The turning head of a rotary gripper carries two sliding jaws. Distances in mm run forward from the front bearing's face.

- Bearing inner ring, bore 12; a fixed ring nut round it, bore 20.5, reaches to 3.5.
- Spindle nose: 12.01, ending at 9; flats 9.46 apart from 4.8 on. A screw with a 15 x 2 flange clamps the head; the jaws' wedge comes back to 12.
- Jaw tails, stacked: 46 wide, 15.95 high from 14 to 19.5, then 11.5 high.
- Two steel lips hold them: 46 x 8.5, from 19.5 to 28, outer faces ±8.5 over the rear 6.5 and ±7.95 ahead. Each has two countersunk M2.5 x 5 screws, 14 either side of the axis, at 23.
- Left side: stop 4.96 wide, 4 thick, outer face 23 from the axis, M2.5 screw at 6.6.
- Underside: stop with an 11 mm toe, pointing forward or left, M2.5 screw at 7.6.
- Fixed body behind: two stop screws, 20.5 either side of the axis and 1 behind the bearing's face. Their 7 mm lock nuts lie 10 to 12 above the axis; a spanner must reach them from the front at either end of the half turn.
- 300 N forward pull on the jaws, and 251 N more from the wedge when they grip outward; 0.59 N m.
- Light; 400 a year.

Weight swings with the head, so it is 7075-T6, milled from flat bar on five sides. It measures 46 x 22 x 24 mm, plus a 15 mm hub that passes through the ring nut to the bearing.

A 16 mm high guideway is open at the front, so the jaws can enter as a pack. Its walls are 3 mm thick, and 1.5 where the lower stop's seat runs under one. A groove 0.5 deep in each wall takes the lip's thicker part and with it the jaws' pull: (300 + 251) N / 2 = 276 N on 23 mm², or 12 MPa, which is little for 7075-T6. The guideway is hard anodised against wear, and its sizes allow for the coating. Those of the bore, the pin holes and the threads do not, so these are masked.

Two 2.5 mm pins cross the bore and straddle the spindle's flats, so the head can go on in line. They only clock it; the flanged screw clamps it. Their holes are reamed before the bore breaks into them.

The side stop lies in a pocket 4 deep. The lower stop has a seat with two legs, one for each direction of its toe.

CAD program (CadQuery, mm):

```python
"""Head. The swivel axis runs along y, jaws toward -y, z up; the front bearing's face, from which the brief measures forward, is at y = -12."""

from math import radians, tan
import cadquery as cq

PIN_GRIP = 0.02
LEAD_IN, EDGE = 0.4, 0.3
PITCH = {2.5: 0.45, 3: 0.5, 4: 0.7, 5: 0.8, 8: 0.75, 25: 0.75}  # ISO metric: coarse to M5, fine above
DRILL_POINT = 140
FRONT_BEARING_Y = -12
HEAD_W, HEAD_T, HEAD_REAR, HEAD_FRONT, HEAD_CHAMFER = 46, 22, -16, -40, 2.2
HEAD_NOSE_CHAMFER = 2
GUIDE_FLOOR, GUIDE_H = -26, 16
HARD_COAT = 0.025  # on the guideway too; half of it grows out of each face
STEP_X, STEP_Y, STEP_R, STEP_DEPTH = 15, -24, 2, 2
HEAD_BORE, HEAD_HUB_D = 12, 15  # a transition fit H7/m5 centres the head
CROSS_X, CROSS_Y, CROSS_SINK_D, CROSS_SINK_DEPTH = 6, -18.6, 4, 1
CROSS_PIN_D = 2.5
SMALL_THREAD, SMALL_HOLE = 2.5, 2.7
NOSE_SEAT_Y = -21.5
NOSE_SEAT_D = 15.5
KEEPER_W = 8.5
KEEPER_X, KEEPER_Y, KEEPER_SCREW_L, KEEPER_SINK = 14, -35, 5, 4.7
TONGUE_W = 6.5
TONGUE_H = 0.5
TONGUE_PLAY = 0.025
DOG_SEAT_W = 5
DOG_W = 4.96
DOG_T = 4
DOG_FROM = -24
DOG_R = 1.5
DOG_DEPTH = 5
POST_Y = -19.6
POST_SEAT_DEPTH = 1.5
TOE_L = 11
TOE_ROOM = 0.2


def point_length(d):
    return d / 2 / tan(radians(DRILL_POINT / 2))


def tapped(at, way, d, depth):
    """A tapped hole's cutter, from at along way, which is square to y."""
    core = d - PITCH[d]
    drill_depth = depth + 2 * PITCH[d]
    return (
        cq.Workplane(cq.Plane(origin=at, xDir=way, normal=(0, 1, 0)))
        .polyline([
            (0, 0),
            (0, (d + LEAD_IN) / 2),
            (LEAD_IN / 2, d / 2),
            (depth, d / 2),
            (depth, core / 2),
            (drill_depth, core / 2),
            (drill_depth + point_length(core), 0),
        ])
        .close()
        .revolve(360, (0, 0, 0), (1, 0, 0))
    )


def rounded_block(centre, size, edges, r):
    return cq.Workplane("XY", origin=centre).box(*size).edges(edges).fillet(r)


DOG_FLOOR = HEAD_W / 2 - DOG_T
POST_FLOOR = HEAD_T / 2 - POST_SEAT_DEPTH
KEEPER_TO, TONGUE_GROOVE_W = HEAD_FRONT + KEEPER_W, TONGUE_W + TONGUE_PLAY + HARD_COAT
TOE_SEAT_L, HEEL_SEAT_L = TOE_L + (DOG_SEAT_W - DOG_W) / 2, DOG_SEAT_W / 2 + DOG_R

head = (
    cq.Workplane("XZ", origin=(0, HEAD_REAR, 0))
    .rect(HEAD_W, HEAD_T)
    .extrude(HEAD_REAR - HEAD_FRONT)
    .edges("|Y")
    .chamfer(HEAD_CHAMFER)
)
head = head.cut(
    cq.Workplane("YZ")
    .pushPoints([(HEAD_FRONT, HEAD_T / 2), (HEAD_FRONT, -HEAD_T / 2)])
    .polygon(4, 2 * HEAD_NOSE_CHAMFER)
    .extrude(HEAD_W, both=True)
)

# The jaws' guideway with its lead-in, and the grooves for the keeper plates' tongues
head = head.cut(
    cq.Workplane("YZ")
    .center(HEAD_FRONT, 0)
    .rect(2 * (GUIDE_FLOOR - HEAD_FRONT), GUIDE_H)
    .extrude(HEAD_W, both=True)
)
head = head.cut(
    cq.Workplane("YZ")
    .pushPoints([(HEAD_FRONT, GUIDE_H / 2), (HEAD_FRONT, -GUIDE_H / 2)])
    .polygon(4, 2 * LEAD_IN)
    .extrude(HEAD_W, both=True)
)
head = head.cut(
    cq.Workplane("YZ")
    .center(KEEPER_TO - TONGUE_GROOVE_W / 2, 0)
    .rect(TONGUE_GROOVE_W, GUIDE_H + 2 * TONGUE_H)
    .extrude(HEAD_W, both=True)
)

# Hub, which bears on the front bearing's inner ring, and bore
head = head.union(
    cq.Workplane("XZ", origin=(0, FRONT_BEARING_Y, 0))
    .circle(HEAD_HUB_D / 2)
    .extrude(FRONT_BEARING_Y - HEAD_REAR)
)
head = head.faces(">Y").workplane(origin=(0, 0, 0)).hole(HEAD_BORE)
head = head.faces(">Y").edges(cq.selectors.RadiusNthSelector(0)).chamfer(EDGE)
head = head.cut(
    cq.Workplane("XZ", origin=(0, NOSE_SEAT_Y, 0))
    .circle(NOSE_SEAT_D / 2)
    .extrude(NOSE_SEAT_Y - GUIDE_FLOOR)
)
head = (
    head.faces(">Z")
    .workplane(origin=(0, CROSS_Y, 0))
    .pushPoints([(CROSS_X, 0), (-CROSS_X, 0)])
    .cboreHole(CROSS_PIN_D - PIN_GRIP, CROSS_SINK_D, CROSS_SINK_DEPTH)
)

for face in (1, -1):
    # Steps that let a spanner reach the stop screws' nuts
    for side in (1, -1):
        head = head.cut(rounded_block(
            (side * HEAD_W / 2, HEAD_REAR, face * HEAD_T / 2),
            (HEAD_W - 2 * STEP_X, 2 * (HEAD_REAR - STEP_Y), 2 * STEP_DEPTH),
            "|Z",
            STEP_R,
        ))
    head = (
        head.faces(">Z" if face > 0 else "<Z")
        .workplane(origin=(0, KEEPER_Y, 0))
        .pushPoints([(KEEPER_X, 0), (-KEEPER_X, 0)])
        .cskHole(SMALL_HOLE, KEEPER_SINK, 90, depth=KEEPER_SCREW_L)
    )

# Seat of the stop dog
head = head.cut(rounded_block(
    (-HEAD_W / 2, HEAD_REAR, 0),
    (2 * DOG_T, 2 * (HEAD_REAR - DOG_FROM), DOG_SEAT_W),
    "|X",
    DOG_R,
))
head = head.cut(tapped((-DOG_FLOOR, CROSS_Y, 0), (1, 0, 0), SMALL_THREAD, DOG_DEPTH))

# Seat of the quarter stop: its toe lies in the forward leg when parked, and in the left leg in use
head = head.cut(rounded_block(
    ((HEEL_SEAT_L - TOE_SEAT_L) / 2, POST_Y, -HEAD_T / 2),
    (HEEL_SEAT_L + TOE_SEAT_L, DOG_SEAT_W, 2 * POST_SEAT_DEPTH),
    "|Z",
    DOG_R,
))
head = head.cut(rounded_block(
    (0, POST_Y - (TOE_SEAT_L + TOE_ROOM) / 2, -HEAD_T / 2),
    (DOG_SEAT_W, TOE_SEAT_L + TOE_ROOM, 2 * POST_SEAT_DEPTH),
    "|Z",
    DOG_R,
))
head = head.cut(tapped((0, POST_Y, -POST_FLOOR), (0, 0, 1), SMALL_THREAD, DOG_DEPTH))

result = head
```
